Each leg of a pallet stacker rolls on two small wheels in a rocking frame. This pin is the axis on which the frame rocks.

- Leg: two bars 20 mm thick, 96 mm apart, with 20 mm holes. Nothing may stand out beyond their outer faces.
- Frame: two plates 10 mm thick, centred 42 mm each side of the middle, with bronze bushes of 20 mm bore.
- Load: 4.9 kN per leg on the level; allow 10 kN at floor joints.
- Motion: ±2.9°, at every joint in the floor.
- Wheels of 80 mm diameter turn close by, their axes 54 mm fore and aft of the pin's and 6 mm below it.
- Each bar has an upright 6 mm hole through its middle. The pivot must neither turn nor wander.
- Yearly need: 800. It must come out for wheel repairs.

At 10 kN each frame plate puts 5 kN on the pin, 16 mm from the middle of its leg bar. That is 80 N·m. A 19.96 mm pin has a section modulus of 781 mm³, so it sees 102 MPa. Wear in the bushes matters more than strength, so I turn it from 42CrMo4, harden it to 50 HRC and grind it.

The diameter leaves 0.04 mm in the 20 mm holes, enough to push the pin out by hand tools. It also leaves 4.4 mm to each wheel.

The length is 136 mm, flush with both bars. Chamfers of 1 mm lead it through the bushes.

One 6 mm cross hole lies 10 mm from an end, in the middle of the bar. There it meets the bar's own hole, so a spring pin through both holds the pivot, clear of the highest bending. Blackening gives light rust protection without building up the ground size.

The part in CadQuery (millimetres):

```python
"""Pivot pin, drawn on end about its middle: z runs across the leg, and x, the cross hole's way, is upright there."""

import cadquery as cq

LEAD_IN = 0.5
LEG_BAR_T = 20
LEG_GAP = 96
PIN_D = 20
PIVOT_PLAY = 0.04
PIVOT_L = LEG_GAP + 2 * LEG_BAR_T
PIVOT_PIN = (6, 40)


def make_pivot_pin():
    pin = (
        cq.Workplane("XY")
        .cylinder(PIVOT_L, (PIN_D - PIVOT_PLAY) / 2)
        .edges("%CIRCLE")
        .chamfer(2 * LEAD_IN)
    )
    cross_hole = (
        cq.Workplane("YZ", origin=(0, 0, (PIVOT_L - LEG_BAR_T) / 2))
        .circle(PIVOT_PIN[0] / 2)
        .extrude(PIN_D, both=True)
    )
    return pin.cut(cross_hole)


result = make_pivot_pin()
```
